Two axes of a bench stage each need a mount for the customer's servo, which makes 400 a year. The mount also closes the module's end and carries its cover. Heights are from the module's back, widths from its centreline.

- Servo: 50 mm pilot, four M5 on a 70 mm circle at 45°, shaft 30 mm long, 3.8 N m peak. Screw axis: 35 high.
- The coupling's hub begins up to 3.5 mm inside the body. The shaft must enter it by at least 12 mm.
- Body's end: 120 mm wide, sides 52 high. M4 threads at ±38, 6.5 high, and ±53, 17 high; 5 mm pins at ±48, 22 high.
- Brackets bear on the body's back and side and run on past this part, which must not touch them.
- Cover: underside flat at 69 high to ±34, falling to 61.5 at ±48; M4 screws at ±10.

The servo must be in line with the screw, and the brackets must bear on the body alone. Both are settled by milling the part from 6061-T6 plate.

Pilot and pin holes are cut in one set-up, so two dowels centre the servo. Four counterbored M4 screws do the clamping.

The outline stays 0.5 mm inside the body's back and sides. A bracket that runs past the joint then can't rock on the plate's edge. Above 52 mm the plate narrows to ±48 mm and follows the cover's underside, which rests on it.

At 12 mm thick it lets the shaft enter the farther coupling by 30 - 12 - 3.5 = 14.5 mm. It also leaves 6 mm of metal either side of the cover screws' centres. Their threads are 6.7 mm deep, which keeps them clear of the pilot bore.

The model, in CadQuery:

```python
"""Motor plate."""

import cadquery as cq

PITCH = {4: 0.7}
CLEARANCE = {4: 4.5}
HEAD_BORE = {4: 8}
DOWEL_D = 5
DOWEL_DEPTH = 6.5
DOWEL_SLIP = DOWEL_D + 0.03
LEAD_IN = 0.5
PILOT_D = 50
SERVO_PCD = 70
PLATE_T = 12
CORNER_R = 4.5
COVER_SCREW_X = 10
PLATE_LIFT = 0.5
W = 120
LIP = 52
H = 72
AXIS = 35
COVER_W = 96
COVER_FLAT = 70
COVER_T = 3
COVER_EDGE = 61.5
BEVEL_W, BEVEL_H = 3, 9  # along the back corners
PLATE_DOWEL = (48, 22)
PORTS = ((38, 6.5), (53, 17))
PLATE_SIDE = W / 2 - PLATE_LIFT  # the plate stays inside the body's back and sides, so that brackets bear on the body alone
UNDER_COVER = H - COVER_T


def whole(half):
    """A symmetric outline from its right half."""
    return [*half, *[(-x, y) for x, y in reversed(half)]]


ROOF = [(COVER_W / 2, COVER_EDGE), (COVER_FLAT / 2 - 1, UNDER_COVER)]
PLATE_BACK = [(W / 2 - BEVEL_W * (1 - PLATE_LIFT / BEVEL_H), PLATE_LIFT), (PLATE_SIDE, BEVEL_H * (1 - PLATE_LIFT / BEVEL_W))]
PLATE_TOP = [(PLATE_SIDE, LIP), (COVER_W / 2, LIP), *ROOF]
MOTOR_PLATE = whole([*PLATE_BACK, *PLATE_TOP])

servo_face = cq.Workplane("XY", origin=(0, AXIS, PLATE_T))
front = cq.Workplane("XY", origin=(0, 0, PLATE_T))
back = cq.Workplane(cq.Plane(origin=(0, 0, 0), xDir=(-1, 0, 0), normal=(0, 0, -1)))
top = cq.Workplane("ZX", origin=(0, UNDER_COVER, PLATE_T / 2))

# the outline, with its corners rounded
part = cq.Workplane("XY").polyline(MOTOR_PLATE).close().extrude(PLATE_T)
part = (
    part.edges("|Z")
    .edges(cq.selectors.BoxSelector((-W / 2, LIP - 1, 0), (W / 2, LIP + 1, PLATE_T)))
    .edges("<X or >X")
    .fillet(1)
)
part = (
    part.edges("|Z")
    .edges(cq.selectors.BoxSelector((-COVER_W / 2 - 1, LIP - 1, 0), (COVER_W / 2 + 1, LIP + 1, PLATE_T)))
    .fillet(CORNER_R)
)

# servo pilot, with a lead-in at both mouths
part = part.copyWorkplane(servo_face).pushPoints([(0, 0)]).hole(PILOT_D)
part = part.edges(cq.selectors.RadiusNthSelector(-1)).chamfer(LEAD_IN)

# servo threads
part = part.copyWorkplane(servo_face).polarArray(SERVO_PCD / 2, 45, 360, 4).hole(5)

# dowel holes: a reamer needs drilled room below it
dowels = [(side * PLATE_DOWEL[0], PLATE_DOWEL[1]) for side in (-1, 1)]
part = (
    part.copyWorkplane(front)
    .pushPoints(dowels)
    .cskHole(DOWEL_SLIP, DOWEL_SLIP + 2 * LEAD_IN, 90, depth=DOWEL_DEPTH)
    .pushPoints(dowels)
    .hole(DOWEL_D - 0.2, DOWEL_DEPTH + 1)
)

# bolt holes, which sink a cap screw's head
part = (
    part.copyWorkplane(back)
    .pushPoints([(side * x, y) for x, y in PORTS for side in (-1, 1)])
    .cboreHole(CLEARANCE[4], HEAD_BORE[4], 4 + 0.5)
)

# cover threads: a tap needs drilled room below it
cover_screws = [(0, -COVER_SCREW_X), (0, COVER_SCREW_X)]
part = (
    part.copyWorkplane(top)
    .pushPoints(cover_screws)
    .hole(4, 6.7)
    .pushPoints(cover_screws)
    .hole(4 - PITCH[4], 6.7 + 2 * PITCH[4])
)

result = part
```
